Two of these hold a 3.8 kg battery down on its tray under a mobile robot, which makes 400 a year. Take the tray's top face and the battery's centreline as datum. The battery is 140 mm wide and 85 mm high. It passes up through an opening 152 mm wide in the robot's base plate. A foam pad, 126 x 23 mm and 6 mm thick, lies between strap and battery and should end up squeezed to 4 mm. The tray reaches 94 mm to each side; M4 screws come up through it at 86 mm each side into threads in the base plate, and your part is clamped between tray and plate there. Door sills can jolt the battery upward at 3 g, half of it on each strap. It is dry indoors.

Half of 3.8 kg at 3 g is 56 N. The strap has to bridge the battery and come back out under the plate, so it is a hat shape: one 25 mm strip of 2 mm DC01 steel, laser cut, bent four times and zinc plated. That needs no tooling.

The underside of the top stands 89 mm above the tray, which squeezes the pad to 4 mm. The legs are 144 mm apart inside and 148 mm outside, so there are 2 mm a side to the battery and 2 mm to the opening. The feet run out to the tray's edge, with 4.5 mm holes at 86 mm.

As a simple beam the top sees 56 N x 144 mm / 8 = 1.0 N·m, or 60 MPa. At 1 mm thickness it would be 240 MPa, too much for this soft steel. The strip is 25 mm wide so that it covers the pad.

The part in CadQuery (millimetres):

```python
"""Battery strap."""

import cadquery as cq

BATTERY = (140, 170, 85)
TRAY_T = 2
TRAY_W = 188
STRAP_W = 25
STRAP_SCREW_X = 86
PAD_FITTED = 4

t, half, top = TRAY_T, BATTERY[0] / 2 + 2 - TRAY_T, BATTERY[2] + PAD_FITTED

strap = (
    cq.Workplane("XZ")
    .moveTo(0, top + t)
    .lineTo(half, top + t)
    .tangentArcPoint((2 * t, -2 * t))
    .lineTo(half + 2 * t, 2 * t)
    .tangentArcPoint((t, -t))
    .lineTo(TRAY_W / 2, t)
    .lineTo(TRAY_W / 2, 0)
    .lineTo(half + 3 * t, 0)
    .tangentArcPoint((-2 * t, 2 * t))
    .lineTo(half + t, top - t)
    .tangentArcPoint((-t, t))
    .lineTo(0, top)
    .close()
    .extrude(STRAP_W / 2, both=True)
    .mirror("YZ", union=True)
)

screws = (
    cq.Workplane("XY", origin=(0, 0, -1))
    .pushPoints([(-STRAP_SCREW_X, 0), (STRAP_SCREW_X, 0)])
    .circle(4.5 / 2)
    .extrude(20)
)

result = strap.cut(screws)
```
